A ball launcher's column can't reach its base, because the ball duct comes in from the front and turns upward beneath it. Two supports bridge the gap, one on each side; this is the left one.

Datum: the column's axis, z = 0 on the base, x to the left, y to the rear.

- Column: its foot is at z = 165, 60 mm wide and 65 deep, with M6 threads for this side at x = 19.5, y = ±22.
- Base: M6 threads at x = 58, y = -49 and 4.
- Duct: keep clear within 37 mm of the middle plane up to z = 155. A 46 mm tube rises on the axis into the column. Just ahead of it two 5 mm cables go up side by side, at x = ±3.
- A panel's foot starts at x = 69.
- Load: someone leans on the head with 100 N, 265 mm ahead of the column's axis. The pair shares it, together with 35 N of weight.
- Number: 3,000 a year. We can't weld.

The column's threads lie inboard and the base's outboard, with the duct between, so the natural shape is a Z: a top flange turned in, an upright web and a foot turned out. It is laser-cut from 4.76 mm steel, bent twice and zinc plated.

The web's inner face stands at x = 40, clear of the duct. The load acts 232.5 mm ahead of the column's front edge, so half of it pries about that edge with 11.6 N m. That pulls the rear screw, 54.5 mm behind, with about 213 N. The screw is 20.5 mm from the web, so the flange bends with 4.4 N m; over an effective 30 mm of width that is 39 MPa, well within mild steel.

Because the load leans forward, the foot does too: it runs from y = -60 to 15, while the top matches the column's 65 mm. The edges stay square to both bends for 25 mm and slope between them. A round notch of 23.5 mm radius clears the tube, and the top flange stops at x = 9 to let the cables past.

The model, in OpenSCAD:

```openscad
// Column stand left.

$fn = 96;

COLUMN_Z = 165;
COLUMN_D = 65;
PORTS = [for (x = [-19.5, 19.5], y = [-22, 22]) [x, y]];  // M6 screw ports
TUBE_D = 46;
STAND_T = 4.76;
STAND_X = 40;
STAND_FOOT = 68;
STAND_TOP = 9;
STAND_Y = [-60, 15];
STAND_BAND = 25;  // its edges run square to the bends for this far
STAND_SCREWS = [[58, -49], [58, 4]];
eps = 0.01;

t = STAND_T;
low = STAND_BAND;
high = COLUMN_Z - STAND_BAND;
half = COLUMN_D / 2;
web = [
    [STAND_Y[0], -1], [STAND_Y[1], -1], [STAND_Y[1], low], [half, high],
    [half, COLUMN_Z + 1], [-half, COLUMN_Z + 1], [-half, high], [STAND_Y[0], low]
];

// Points of an arc about c, from angle a0 to a1.
function arc(c, r, a0, a1, n = $fn / 4) =
    [for (i = [0:n]) let (a = a0 + (a1 - a0) * i / n) c + r * [cos(a), sin(a)]];

// The bent sheet in (x, z), with an inside bend radius of t.
module strip() {
    top_bend = [STAND_X - t, COLUMN_Z - 2 * t];
    foot_bend = [STAND_X + 2 * t, 2 * t];
    polygon(concat(
        [[STAND_TOP, COLUMN_Z]],
        arc(top_bend, 2 * t, 90, 0),
        arc(foot_bend, t, 180, 270),
        [[STAND_FOOT, t], [STAND_FOOT, 0]],
        arc(foot_bend, 2 * t, 270, 180),
        arc(top_bend, t, 0, 90),
        [[STAND_TOP, COLUMN_Z - t]]
    ));
}

difference() {
    intersection() {
        rotate([90, 0, 0])
            linear_extrude(140, center = true)
                strip();
        rotate([90, 0, 90])
            linear_extrude(100)
                polygon(web);
    }
    // Tube clearance and screw holes
    translate([0, 0, -eps])
        linear_extrude(COLUMN_Z + 2 * eps) {
            circle(TUBE_D / 2 + 0.5);
            for (p = concat(PORTS, STAND_SCREWS))
                translate(p)
                    circle(6.4 / 2);
        }
}
```
